One part a year carries the antenna fin, beacon and small deck units of an underwater vehicle. Measured aft from the rails' front ends and out from the centreline (port negative), the room is 491 x 274 mm. The 30 mm rails lie at ±122. The fin's M6 screws are at 23 and 173, ±20, its lead at 79 and its drain at 141; the M20 beacon is at 311. Flanged units with M4 screws sit at (234, -42) and (338, 48), screws ±31 and ±26 lengthwise, and at (409, -40), (456, 35) and (462, -40), screws ±31, ±20 and ±20 crosswise. Their 20 mm plugs, 32 mm at (338, 48), must pass. Zincs bolt through to the rails at 219. Lifting guard bolts, M8, pass at 438 and 480, ±122, and pull each foot up with 1,000 N. Everything is in sea water.

All these units share two rails, so one flat plate saves a bracket for each, and fin and beacon can be fitted to it on the bench. It is 6 mm 6061-T6, laser-cut, 484 x 272 mm, which leaves 1 mm at each long edge. Nothing needs bending.

The flanged units are screwed down from above, so their M4 holes are threaded in the plate itself. Each lead gets a hole that its plug passes: 22 mm for the small ones, 36 mm for the large one, and 26 mm for the fin's lead and its drain. No connector has to be wired on deck.

Along both edges, 9 mm holes over the rails take the plate's own M8 screws, the zincs' and the guard's bolts. At the guard the plate is clamped between foot and rail, so the lifting pull goes through the bolts and does not bend it. Two long slots of 300 x 22 mm run just inside the rails. Bare metal at the contacts lets the zincs protect the plate.

CAD program (build123d, mm):

```python
"""Mast plate. x runs aft from the vehicle's nose, and the rails' front ends are at x = 256; y runs out from the centreline, port negative; z = 0 is the underside, which lies on the rails."""

import math
from functools import cache
from build123d import *

RAIL_30 = (30, 8.2, 2.5, 8.25, 5, 8.5, 4.75, 6.8)
RAIL = RAIL_30[0]
UPPER_RAIL = (122, 350)
UPPER_RAIL_TOP = UPPER_RAIL[1] + RAIL / 2
MAST_ANODE_X = 475
PLUG_WAY = 22
POWER_PLUG_WAY = 36
DECK_PLATE_T, DECK_PLATE_W = 6, 2 * UPPER_RAIL[0] + RAIL - 2
DECK_Z = UPPER_RAIL_TOP + DECK_PLATE_T
MAST_PLATE_X, MAST_SCREWS, MAST_WINDOW = (262, 746), (290, 660), (300, 22, 84)
FIN_AT = (364, 450)
FIN_RAKE = 20
FIN_DRAIN = (18, 58)
FIN_FOOT_X = 354
FIN_FOOT_SCREWS = (150, 40)
BEACON_AT = (567, 0)
GAUGE_AT, TRANSDUCER_AT, SWITCH_AT = (490, -42), (665, -40), (712, 35)
MAIN_SWITCH_AT, SOCKET_AT = (718, TRANSDUCER_AT[1]), (594, 48)
LEG_FOOT_X = (715, 945)
GUARD_BOLT = 21
CLEAR = {3: 3.4, 4: 4.5, 5: 5.5, 6: 6.6, 8: 9, 10: 10.5, 16: 16.5}
SIDES = (-1, 1)
HANGING = (Align.CENTER, Align.CENTER, Align.MAX)


def corners(w, h, x=0, y=0):
    return [(x + a * w / 2, y + b * h / 2) for a in SIDES for b in SIDES]


def on_top(points, z):
    return [Pos(x, y, z) for x, y in points]


def drilled(places, d, depth):
    with Locations(*places):
        Cylinder(d / 2, depth, align=HANGING, mode=Mode.SUBTRACT)


def rounded(w, h, r, points=((0, 0),), plane=Plane.XY):
    with BuildSketch(plane) as shape:
        with Locations(*points):
            RectangleRounded(w, h, r)
    return shape.sketch


FIN_FOOT_HOLES = corners(*FIN_FOOT_SCREWS, FIN_FOOT_X)
FIN_LEAD_X = FIN_AT[0] - (FIN_AT[1] - DECK_Z) * math.tan(math.radians(FIN_RAKE))
MAST_HOLES = [(x, s * UPPER_RAIL[0]) for x in MAST_SCREWS for s in SIDES]
MAST_ANODE_HOLES = [(MAST_ANODE_X, s * UPPER_RAIL[0]) for s in SIDES]
FIN_DRAIN_X = FIN_LEAD_X + FIN_DRAIN[1] / math.cos(math.radians(FIN_RAKE))
DECK_UNITS = {  # place, radius of the flange's two screws, and the hole that lets the lead's plug through
    "Depth gauge": (Pos(*GAUGE_AT), 31, PLUG_WAY),
    "Transponder": (Pos(*TRANSDUCER_AT) * Rot(0, 0, 90), 31, PLUG_WAY),
    "Stop switch": (Pos(*SWITCH_AT) * Rot(0, 0, 90), 20, PLUG_WAY),
    "Main switch": (Pos(*MAIN_SWITCH_AT) * Rot(0, 0, 90), 20, PLUG_WAY),
    "Deck socket": (Pos(*SOCKET_AT), 26, POWER_PLUG_WAY),
}
FLANGE_SCREWS = [place * Pos(s * r, 0) for place, r, _ in DECK_UNITS.values() for s in SIDES]
GUARD_HOLES = [corners(2 * GUARD_BOLT, 2 * UPPER_RAIL[0], x) for x in LEG_FOOT_X]


@cache
def make_mast_plate():
    x0, x1 = MAST_PLATE_X
    w, h, y = MAST_WINDOW
    with BuildPart() as plate:
        extrude(rounded(x1 - x0, DECK_PLATE_W, 6, [((x0 + x1) / 2, 0)]), DECK_PLATE_T)
        extrude(rounded(w, h, 8, [(sum(MAST_SCREWS) / 2, s * y) for s in SIDES]), DECK_PLATE_T, mode=Mode.SUBTRACT)
        drilled(on_top(MAST_HOLES + MAST_ANODE_HOLES + GUARD_HOLES[0], DECK_PLATE_T), CLEAR[8], DECK_PLATE_T)
        drilled(on_top(FIN_FOOT_HOLES, DECK_PLATE_T), CLEAR[6], DECK_PLATE_T)
        drilled(on_top([(FIN_LEAD_X, 0), (FIN_DRAIN_X, 0)], DECK_PLATE_T), PLUG_WAY + 4, DECK_PLATE_T)
        drilled(on_top([BEACON_AT], DECK_PLATE_T), 20.5, DECK_PLATE_T)
        for place, _, way in DECK_UNITS.values():
            drilled([place * Pos(0, 0, DECK_PLATE_T)], way, DECK_PLATE_T)
        drilled([place * Pos(0, 0, DECK_PLATE_T) for place in FLANGE_SCREWS], 4, DECK_PLATE_T)
    return plate.part


result = make_mast_plate()
```
